- Front plate of a removable filter cartridge. It closes the bay's mouth against light, and users handle it.
- Datum: thumbscrew axis; x across, z up.
- Bay mouth: x 8 to 34, z ±34. Bay wall from x -6 to 8; lid edge from x 34 to 37.
- Thumbscrew: M3 with a 6 mm collar.
- Key pin: 4 mm, at x 0, z 20, standing 7 proud of the bay. In the other bay, a wrongly placed cartridge meets the pin at z -20 and must not go home.
- Cartridge bracket behind: 2 mm flange, two M3 x 4 screws from inside at x 20, z ±18.
- A spring pushes the cartridge outward with 3 N.
- Opening in the instrument's front: x -16 to 38, z ±37, corners R6.
- 800 a year; two per instrument, one turned over.

The plate has to cover the mouth, let its own bay's key pin through and hold two short screws. A flat piece of 2 mm steel DC01 does all three. It is laser-cut, tapped and black zinc plated, so it reflects little light. Laser cutting leaves sharp edges, and users handle the plate: its outer edges are broken by 0.3 mm before plating, on both faces, since either one may face out.

It measures 41.5 x 72 mm. That laps the mouth by 2 mm above and below, 1.5 mm on the lid's side and 14 mm on the wall that takes the thumbscrew. The broken edges take 0.3 mm off each lap, so at least 1.2 mm still lies flat against the bay. It still passes through the front opening.

The M3 x 4 screws cross the 2 mm flange and end flush with the plate's face. Steel gives them four full turns of thread.

There is one 5 mm key hole, at z 20. In the wrong bay it lies away from the pin, which then holds the plate off its seat. The threads run right through, so the plate works either way round.

CAD program (CadQuery, mm):

```python
"""Cartridge plate.

The thumbscrew axis lies at x -2 here, so every x is the brief's less 2; y 0 is the middle of the thickness.
"""

import cadquery as cq

SIDES = (-1, 1)
CLEAR = {2.5: 2.9, 3: 3.4, 4: 4.5, 5: 5.5}  # clearance holes
BAY_WALL = (-8, 6)
BAY_OPEN = 32
BAY_INNER = 34
KEY_Z = 20
CARTRIDGE_T = 2
THUMB_X = -2
FRONT_SCREWS = [(18, s * 18) for s in SIDES]

x0, x1 = BAY_WALL[0], BAY_OPEN + 1.5

plate = (
    cq.Workplane("XZ", origin=((x0 + x1) / 2, 0, 0))
    .rect(x1 - x0, 2 * (BAY_INNER + 2))
    .extrude(CARTRIDGE_T / 2, both=True)
    .edges("|Y")
    .fillet(1.5)
    .faces("|Y")
    .edges()
    .chamfer(0.3)  # users handle it, and either face may be outward
)

plate = (
    plate.copyWorkplane(cq.Workplane("XZ", origin=(0, -CARTRIDGE_T / 2, 0)))
    .pushPoints([(THUMB_X, 0)])
    .hole(CLEAR[3])
    .pushPoints([(THUMB_X, KEY_Z)])
    .hole(5)
    .pushPoints(FRONT_SCREWS)
    .hole(3)
)

result = plate
```
